Insulation is wanted between the copper and the iron in the slots of a 560 V servo motor. The stack is 84 mm long with 18 slots, so 18,000 pieces a year. Measured from the motor's axis, a slot runs from radius 28.2 to 41 mm and widens from 4.9 to 9.4 mm, with 0.65 mm corners at its floor. Its mouth toward the bore is 2.2 mm wide, and coils of 0.71 mm enamelled wire are drawn in through it by hand. A separate wedge then closes the mouth, with legs reaching 4 mm into the slot on the copper's side. The sheets' end edges are sharp. Windings run at up to 130 °C and are varnished at the end.

Slot area is copper area, so the insulation has to be thin: 0.25 mm PET film, which suits 130 °C. It is cut flat on a steel-rule die and creased hot into a channel, with 0.4 mm inside the creases so that it lies in the slot's 0.65 mm corners.

The channel covers the floor and both flanks and runs up under the tooth tips, to radius 28.4. It leaves the mouth open for the wire, and the wedge's legs then overlap its edges from inside.

It is 90 mm long, so it stands 3 mm out of the stack at each end. There the wire bends away over the sharp edge of the last sheet, and film cut flush would leave only enamel between them. Varnish fixes it in place.

The part in FreeCAD (millimetres):

```python
"""Slot liner."""

import math

import FreeCAD as App
import Part
from FreeCAD import Vector

SHEET_T = 0.5
SHEETS = 168
STACK_L = SHEETS * SHEET_T
SLOTS = 18
TOOTH_W = 5
SLOT_TOP = 28.2
SLOT_FLOOR = 41
SLOT_PITCH = 360 / SLOTS
FILM_T, FILM_BEND, CUFF = 0.25, 0.4, 3
SLOT_CORNER = FILM_BEND + FILM_T  # it takes the liner's crease
LINER_TOP = SLOT_TOP + 0.2  # the liner runs up under the tooth tips


def slope(angle):
    return math.tan(math.radians(angle))


def slot_half_width(radial, inset=0):
    """Half a slot's width between parallel teeth, so far from the axis."""
    return radial * slope(SLOT_PITCH / 2) - (TOOTH_W / 2 + inset) / math.cos(math.radians(SLOT_PITCH / 2))


def trapezoid(inner, outer, inner_half, outer_half, radius):
    top = Vector(inner, inner_half, 0)
    corner = Vector(outer, outer_half, 0)
    side = (top - corner).normalize()
    across = Vector(0, -1, 0)
    half_angle = side.getAngle(across) / 2
    setback = radius / math.tan(half_angle)

    # the rounded corner: on the side, mid-arc, on the floor
    a = corner + side * setback
    b = corner + (side + across).normalize() * (radius / math.sin(half_angle) - radius)
    c = corner + across * setback
    top_low, a_low, b_low, c_low = [Vector(p.x, -p.y, 0) for p in (top, a, b, c)]

    return Part.Face(Part.Wire([
        Part.LineSegment(top_low, a_low).toShape(),
        Part.Arc(a_low, b_low, c_low).toShape(),
        Part.LineSegment(c_low, c).toShape(),
        Part.Arc(c, b, a).toShape(),
        Part.LineSegment(a, top).toShape(),
        Part.LineSegment(top, top_low).toShape(),
    ]))


def slot_section(top, inset=0):
    """A slot from top to its floor."""
    floor = SLOT_FLOOR - inset
    return trapezoid(top, floor, slot_half_width(top, inset), slot_half_width(floor, inset), FILM_BEND if inset else SLOT_CORNER)


section = slot_section(LINER_TOP).cut(slot_section(SLOT_TOP, FILM_T))
liner = section.Faces[0].extrude(Vector(0, 0, STACK_L + 2 * CUFF))

result = liner
Part.show(result)
```
